This is the backbone of a small camera quadcopter that must take off under 250 g. Measure from the craft's centre, x rearward. Four motors hang below at x and y ±38.9 mm, each pulling up with 2 N. Their M2 threads lie along x and y on a 9 mm circle; circles up to 12 mm should fit.

Also below are four M2 posts on the x and y axes, 22.8 mm out, and a video unit with M2 threads on a 20 mm square centred at x 42. On top sit a camera mount with M2 screws at (-24, ±6) and an aerial holder at (62.3, ±7). A 15 mm strap centred at x 22.8 loops round the middle and holds a 75 g battery. Motor screws are M2 x 6 and also pass a 2 mm part before entering the motor by 2 mm. It will be crashed. We need 300 a year.

Everything mounts on one level, so this is a flat plate: 2 mm 7075-T6 sheet, drilled and routed, then anodised. The motor screws' length also asks for 2 mm.

Each front arm is 5.4 mm wide and meets the waist 22 mm from its motor. Thrust gives 44 N·mm over 3.6 mm³, or 12 MPa, and the arm yields only at about 80 N. Each rear motor has an arm and a 3 mm strut that runs on to the tail, so the same metal carries the video unit and the aerial.

The large rear windows save weight and leave a rail 24.8 mm wide for the strap. Smaller windows lighten the middle. Motor holes are slots that span 9 to 12 mm circles. The narrowest slots are 1.6 mm and window corners have at least 0.9 mm radius, so a 1.5 mm cutter reaches everything. Spare hole patterns take 16, 20 and 25.5 mm boards.

CAD program (CadQuery, mm):

```python
"""Main plate."""

from math import cos, radians, sin, sqrt, tan
import cadquery as cq

WHEELBASE = 110
CORNERS = (225, 135, 45, 315)  # bearings of the motors: front left, front right, rear right, rear left
PLATE_T = 2
M2_CLEAR = 2.2
NOSE_X, NOSE_HALF, WAIST_HALF, TAIL_X = -29.5, 9.5, 25.5, 67
ARM_W, FRONT_ARM_ANGLE, REAR_ARM_ANGLE = 5.4, 45, 145
PAD_LOBE_AT, PAD_LOBE_R, PAD_CORE_R, PAD_BLEND = 4.7, 3.3, 6.2, 1.2
MOTOR_PCD, MOTOR_PCD_MOST, SHAFT_HOLE = 9, 12, 4.2  # 11xx to 15xx motor faces
TAIL_EDGE = ((40, -34.6, 0), (56.3, -11, 4), (TAIL_X, -9.7, 3))
RAIL_Y, REAR_WINDOW_FROM, REAR_WINDOW_TO, REAR_WINDOW_ARM = 12.4, 9.6, 51.4, (27, 4.5)  # the last: its corners along the arm
WINDOWS = (
    ((-16, -22, 0.9), (-2, -22, 1), (-2, -15, 1), (-7.5, -15, 3)),
    ((2.8, -22, 0.9), (13, -22, 0.9), (2.8, -17.2, 0.9)),
    ((-5, -2, 1), (-3, -6.7, 1.5), (5.5, -6.7, 1.5), (9.3, -2, 0.9)),
    ((25.3, -1.6, 1), (25.3, -9, 1), (35.5, -1.6, 0.9)),
    ((38, -1.6, 1), (32.8, -7.8, 1), (48, -7.8, 1.5), (55, -1.6, 0.9)),
)
SLOT_W = 1.6
STRAP_SLOT_X, STRAP_SLOT_Y, STRAP_SLOT_L = 2, 12.1, 13.6
CROSS_SLOT_X, CROSS_SLOT_W, CROSS_SLOT_L = 13.8, 3.4, 13.4
VENT_X, VENT_Y, VENT_L = 20.4, 4.7, 4.2
TAIL_HOLE_X, TAIL_HOLE_L, TAIL_HOLE_W = 60.9, 7, 6.4
STACK_SQUARES, STACK_HOLE = (16, 20), 2  # 16 x 16 and 20 x 20 board patterns
WHOOP_SQUARE, WHOOP_SQUARE_MOST = 25.5, 26.5  # whoop board patterns, corner forward
POST_R = 22.8
MOUNT_SCREW_X = -24
MOUNT_SCREW_Y = 6
VIDEO_X = 42
VIDEO_SQUARE = 20
HOLDER_X, HOLDER_Y = 62.3, 7


def toward(angle, length, start=(0, 0), left=0):
    """The point that lies length from start at that bearing, and left to its left."""
    c, s = cos(radians(angle)), sin(radians(angle))
    return (start[0] + length * c - left * s, start[1] + length * s + left * c)


def rounded(*corners):
    """A polygon through corners (x, y, radius), as thick as the plate."""
    shape = cq.Workplane("XY").polyline([corner[:2] for corner in corners]).close().extrude(PLATE_T)
    for x, y, radius in corners:
        if radius:
            shape = shape.edges(cq.selectors.NearestToPointSelector((x, y, PLATE_T / 2))).fillet(radius)
    return shape


MOTORS = [toward(corner, WHEELBASE / 2) for corner in CORNERS]
POSTS = [toward(angle, POST_R) for angle in (0, 90, 180, 270)]
VIDEO_SCREWS = [(VIDEO_X + i * VIDEO_SQUARE / 2, k * VIDEO_SQUARE / 2) for i in (-1, 1) for k in (-1, 1)]
MOUNT_SCREWS = [(MOUNT_SCREW_X, k * MOUNT_SCREW_Y) for k in (-1, 1)]
HOLDER_SCREWS = [(HOLDER_X, k * HOLDER_Y) for k in (-1, 1)]

front, rear = MOTORS[0], MOTORS[3]


def arm_edge(motor, angle, left, y):
    x0, y0 = toward(angle, 0, motor, left)
    return (x0 + (y - y0) / tan(radians(angle)), y)


half = ARM_W / 2
outline = rounded(
    (NOSE_X, 0, 0), (NOSE_X, -NOSE_HALF, 2), (*arm_edge(front, FRONT_ARM_ANGLE, half, -NOSE_HALF), 2),
    (*toward(FRONT_ARM_ANGLE, 0, front, half), 0), (*toward(FRONT_ARM_ANGLE, 0, front, -half), 0),
    (*arm_edge(front, FRONT_ARM_ANGLE, -half, -WAIST_HALF), 2), (*arm_edge(rear, REAR_ARM_ANGLE, half, -WAIST_HALF), 2),
    (*toward(REAR_ARM_ANGLE, 0, rear, half), 0), *TAIL_EDGE, (TAIL_X, 0, 0))
inner, outer = (toward(REAR_ARM_ANGLE, length, rear, -half) for length in REAR_WINDOW_ARM)
rear_window = rounded((REAR_WINDOW_FROM, -RAIL_Y, 0.9), (*inner, 6), (*outer, 7), (REAR_WINDOW_TO, -RAIL_Y, 2.8))

plate = outline
pad_r, pad_in = PAD_LOBE_AT + PAD_LOBE_R, PAD_LOBE_AT - PAD_LOBE_R
for motor, corner in ((front, CORNERS[0]), (rear, CORNERS[3])):  # motor pads
    core = cq.Workplane("XY").pushPoints([motor]).circle(PAD_CORE_R).extrude(PLATE_T)
    a, b = corner - 45, corner + 45
    outer_lobe = (
        cq.Workplane("XY")
        .moveTo(*toward(a, pad_r, motor))
        .threePointArc(toward(corner, pad_r, motor), toward(b, pad_r, motor))
        .threePointArc(toward(b, PAD_LOBE_AT, motor, PAD_LOBE_R), toward(b, pad_in, motor))
        .lineTo(*toward(a, pad_in, motor))
        .threePointArc(toward(a, PAD_LOBE_AT, motor, -PAD_LOBE_R), toward(a, pad_r, motor))
        .close()
        .extrude(PLATE_T)
    )
    plate = plate.union(core).union(outer_lobe)
    for angle in (corner + 135, corner + 225):
        lobe = cq.Workplane("XY").pushPoints([toward(angle, PAD_LOBE_AT, motor)]).circle(PAD_LOBE_R).extrude(PLATE_T)
        plate = plate.union(lobe)

plate = (
    plate.edges("|Z")
    .filter(lambda e: any((e.Center() - cq.Vector(*motor, PLATE_T / 2)).Length < pad_r - 0.01
                          for motor in (front, rear)))
    .fillet(PAD_BLEND)
)

plate = plate.cut(rear_window)
for corners in WINDOWS:
    plate = plate.cut(rounded(*corners))
plate = plate.cut(
    cq.Workplane("XY").pushPoints([(STRAP_SLOT_X, -STRAP_SLOT_Y)]).slot2D(STRAP_SLOT_L, SLOT_W).extrude(PLATE_T))
plate = plate.cut(
    cq.Workplane("XY").pushPoints([(VENT_X, -VENT_Y)]).slot2D(VENT_L, SLOT_W, 90).extrude(PLATE_T))
plate = plate.mirror("XZ", union=True)

plate = plate.cut(
    cq.Workplane("XY").pushPoints([(CROSS_SLOT_X, 0)]).slot2D(CROSS_SLOT_L, CROSS_SLOT_W, 90).extrude(PLATE_T))
a, b, w = TAIL_HOLE_X - TAIL_HOLE_L / 2, TAIL_HOLE_X + TAIL_HOLE_L / 2, TAIL_HOLE_W / 2
plate = plate.cut(rounded((a, -w, 3), (b, -w, 1.8), (b, w, 1.8), (a, w, 3)))
for motor in MOTORS:
    plate = plate.cut(
        cq.Workplane("XY", origin=(*motor, 0))
        .polarArray((MOTOR_PCD + MOTOR_PCD_MOST) / 4, 0, 360, 4)
        .slot2D((MOTOR_PCD_MOST - MOTOR_PCD) / 2 + M2_CLEAR, M2_CLEAR)
        .extrude(PLATE_T)
    )
plate = plate.cut(
    cq.Workplane("XY")
    .polarArray((WHOOP_SQUARE + WHOOP_SQUARE_MOST) / 2 / sqrt(2), 0, 360, 4)
    .slot2D((WHOOP_SQUARE_MOST - WHOOP_SQUARE) / sqrt(2) + STACK_HOLE, STACK_HOLE)
    .extrude(PLATE_T)
)

plate = (
    plate.faces(">Z").workplane(origin=(0, 0, 0))
    .pushPoints(MOTORS).hole(SHAFT_HOLE)
    .pushPoints(POSTS + VIDEO_SCREWS + MOUNT_SCREWS + HOLDER_SCREWS).hole(M2_CLEAR)
)
for square in STACK_SQUARES:
    plate = plate.faces(">Z").workplane(origin=(0, 0, 0)).rarray(square, square, 2, 2).hole(STACK_HOLE)

result = plate
```
